- Guards a 20 mm cable bundle where it rises through the fast-turning hollow input of a robot's base reducer, and keeps the gears' grease away from it.
- Datum: the tube's upper end. It is bonded into a 25 mm bore over the top 15 mm and stands still in it.
- The input's bore is 29 mm.
- A lip seal for a 25 mm shaft turns with the input, 123 to 127 mm below the datum, at up to about 4,000 rpm.
- No load but the cable's rubbing as it twists through ±170°.
- Grease outside, cable inside.
- 20 pieces a year.

The seal fixes the outside at a nominal 25 mm and the bundle needs 20 mm inside, so only a thin wall fits. A 1 mm wall leaves a bore of 22.94 mm, or about 1.5 mm all round the cable.

The tube is drawn stainless 304, sawn to length and centreless ground outside. Drawn 25 mm tube can be 0.1 mm over size and would then not enter the 25 mm bore. So it starts as 25.4 × 1.24 mm (1 inch) tube, and grinding 0.46 mm off the diameter leaves the 1 mm wall. It does not rust under the lip, where plain steel would once the grease film dries. The lip slides at π × 0.025 × 4,000 / 60 = 5.2 m/s; how long it lasts on this ground but unhardened surface is still to be tested.

The outside is 24.94 mm, which leaves 0.06 mm for the adhesive in the bore and 2 mm to the spinning input. At 130 mm long, the tube ends 3 mm beyond the seal, so the lip never runs on the cut edge. The ends are cut square and deburred. For the lower one that is not enough: it passes the lip at assembly, the free lip is about 1 mm narrower than the tube, and a square edge can cut it or fold it over. So the lower end's outer edge has a smooth lead-in chamfer, 2 mm long and 0.7 mm deep, which stops 1 mm short of the seal. It narrows the end to 23.54 mm, which enters the free lip, and leaves 0.3 mm of the wall there. The lip is greased before the tube goes in.

The model, in build123d:

```python
"""Swivel tube. z = 0 is its lower end; the datum, its upper end, lies at z = 130."""

import math
from collections import namedtuple
from build123d import *

STOCK = 3  # machining allowance on castings
LEAD = 0.5  # lead-in chamfer of seats, spigots and shaft ends
BOND = 0.06  # play of a bonded seat
PITCH = {3: 0.5, 4: 0.7, 5: 0.8, 6: 1, 8: 1.25, 10: 1.5, 12: 1.75, 16: 2, 20: 2.5}
TAP_DRILL = {3: 2.5, 4: 3.3, 5: 4.2, 6: 5, 8: 6.8, 10: 8.5, 12: 10.2, 16: 14, 20: 17.5}
CLEAR = {3: 3.4, 4: 4.5, 5: 5.5, 6: 6.6, 8: 9, 10: 11, 12: 13.5, 16: 17.5, 20: 22}
SUNK = 2.24  # ISO 10642 head, in thread diameters
POINT = 140  # of the carbide drills
UP = (Align.CENTER, Align.CENTER, Align.MIN)
CUT = Mode.SUBTRACT


def spun(points):
    """The solid of an outline of (radius, height) points about z."""
    return Solid.revolve(Face(Wire.make_polygon([(r, 0, z) for r, z in points])), 360, Axis.Z)


Seat = namedtuple("Seat", "name d z mouth at keep size back", defaults=(None, (0, 0), 0, None, 0))
Holes = namedtuple("Holes", "name kind size z depth points")
ABOVE = 400  # how far a cut is open toward the tool
JIG_POINT = 118  # of the drills that go before a reamer


def seat_cutter(seat):
    r, top = seat.d / 2, seat.z + ABOVE
    if seat.back:
        return Solid.make_cylinder(r, seat.back, Plane.XY.offset(seat.z - seat.back))
    if seat.size:
        with BuildPart() as pocket:
            with BuildSketch(Plane.XY.offset(seat.z)):
                RectangleRounded(*seat.size, r)
            extrude(amount=ABOVE)
        return pocket.part.solid()
    wall = [(r, top)] if seat.mouth is None else [(r, seat.mouth - LEAD), (r + LEAD, seat.mouth), (r + LEAD, top)]
    return spun([(seat.keep / 2, seat.z), (r, seat.z), *wall, (seat.keep / 2, top)])


def hole_cutter(holes):
    m, z, end = holes.size, holes.z, holes.z - holes.depth - (holes.kind == "ream")
    if holes.kind == "ream":
        core = m / 2 - 0.1
        return spun([(0, z + STOCK), (m / 2, z + STOCK), (m / 2, end), (core, end), (0, end - core / math.tan(math.radians(JIG_POINT / 2)))])
    if holes.kind == "tap":
        core, floor = TAP_DRILL[m] / 2, end - 2 * PITCH[m]
        return spun([(0, z + STOCK), (m / 2, z + STOCK), (m / 2, end), (core, end), (core, floor), (0, floor - core / math.tan(math.radians(POINT / 2)))])
    if holes.kind == "sink":
        head, shank = SUNK * m / 2, CLEAR[m] / 2
        return spun([(0, z + 1), (head + 1, z + 1), (shank, z - head + shank), (shank, end), (0, end)])
    return spun([(0, z + STOCK), (m / 2, z + STOCK), (m / 2, end), (0, end - m / 2 / math.tan(math.radians(POINT / 2)))])


def machine(sides):
    """Cuts the seats and holes of the machined sides."""
    seats = [[seat_cutter(c).moved(side.plane.location * Pos(*c.at)) for c in side.cuts if isinstance(c, Seat)] for side in sides]
    holes = [hole_cutter(c).moved(side.plane.location * Pos(*at)) for side in sides for c in side.cuts if isinstance(c, Holes) for at in c.points]
    for cutters in filter(None, (*seats, holes)):
        add(cutters, mode=CUT)


GUARD_TUBE = 25
SWIVEL_TUBE = 130
LIP_LEAD, LIP_DEEP = 2, 0.7  # length and depth of the lower end's lead-in, which spreads the seal's lip
outside = GUARD_TUBE - BOND
wall = 1
length = SWIVEL_TUBE
sides = ()

with BuildPart() as tube:
    Cylinder(outside / 2, length, align=UP)
    if wall:
        Hole(outside / 2 - wall)
    add(spun([(outside / 2 - LIP_DEEP, 0), (outside / 2 + LIP_DEEP, 0), (outside / 2 + LIP_DEEP, 2 * LIP_LEAD)]), mode=CUT)
    machine(sides)

result = tube.part
```
